This panel is both structure and wiring for one face of a 101.6 mm cube unit: it carries a 7.4 V bus of up to 8 A and one data line to the next unit, and bears joints that see 3 N m. Measured from the face's centre, it holds eight magnets of 4.76 mm diameter at 42.4 mm along each of the panel's half diagonals, which run to the middles of the cube face's sides, and 6.1 mm to either side, four M2 screws at 38.6 mm and four spring connectors at 43.8 mm; guide fingers stand outside it at 38.6 mm square to its sides, and a key of 35.8 mm radius must enter along the diagonals and then catch behind the sides. Its inner side lies 47.6 mm from the cube's centre, a cover fills the outermost 1.6 mm, and the panels of neighbouring faces meet it at right angles at the four tips; 192 are needed a year.

One piece has to carry load and current, so I make it a circuit board: 1.6 mm FR4, which fills the depth under the cover. The board house routes the outline with the holes.

The shape is a square frame on its corner. Its outer edges lie 38.5 mm from the centre, just inside the fingers, and its inner edges at 34.5 mm. That leaves 4 mm struts for the key to catch. The opening is cut off at 36.2 mm along the diagonals, so the key passes with 0.4 mm, and the corner pads keep 1.3 mm of board inside each 2.2 mm screw hole. Fillets of 8 mm lead the struts into the pads.

The magnet holes are 4.9 mm, which leaves room for glue. Two tips run out to 49.1 mm and lap over the next boards; the other two stop at 47.6 mm and butt under them. So each cube edge gets an inside corner where solder can join the copper.

The model, in OpenSCAD:

```openscad
// Face board. The origin is the face's centre on the board's inner side, 47.6 mm from the cube's centre; +z points out of the cube.

$fn = 96;

PITCH = 101.6;
HALF = PITCH / 2;
PLY = 1.6;  // board and cover alike
FACE = 2 * PLY;
OUTER = 54.4;  // a strut's outer edge meets the diagonals here
INNER = 48.8;  // and its inner edge here
PAD = 36.2;  // inner edge of a corner pad
PAD_FILLET = 8;
LONG_TIP = HALF - PLY - 0.1;  // a board's tips along x lap over the next board
SHORT_TIP = HALF - FACE;  // those along y butt against it
MAGNET_R = 42.4;
MAGNET_Y = 6.1;
MAGNET_HOLE = 4.9;
SCREW_R = 38.6;
M2_CLEAR = 2.2;
CORNERS = [0, 90, 180, 270];

// A face's outline: a square on its corner, with clipped tips.
module diamond(tip_x, tip_y, outer = OUTER) {
    wx = outer - tip_x;
    wy = outer - tip_y;
    polygon([
        [tip_x, -wx], [tip_x, wx], [wy, tip_y], [-wy, tip_y],
        [-tip_x, wx], [-tip_x, -wx], [-wy, -tip_y], [wy, -tip_y]
    ]);
}

module opening(pad = PAD, inner = INNER, corner = PAD_FILLET) {
    offset(r = corner)
        offset(delta = -corner)
            diamond(pad, pad, inner);
}

// Two magnets at each corner, one on either side of the diagonal.
module magnet_spots(hands = [1, -1]) {
    for (a = CORNERS, hand = hands)
        rotate(a)
            translate([MAGNET_R, hand * MAGNET_Y])
                children();
}

module board() {
    linear_extrude(height = PLY)
        difference() {
            diamond(LONG_TIP, SHORT_TIP);
            opening();
            magnet_spots()
                circle(d = MAGNET_HOLE);
            for (a = CORNERS)
                rotate(a)
                    translate([SCREW_R, 0])
                        circle(d = M2_CLEAR);
        }
}

board();
```
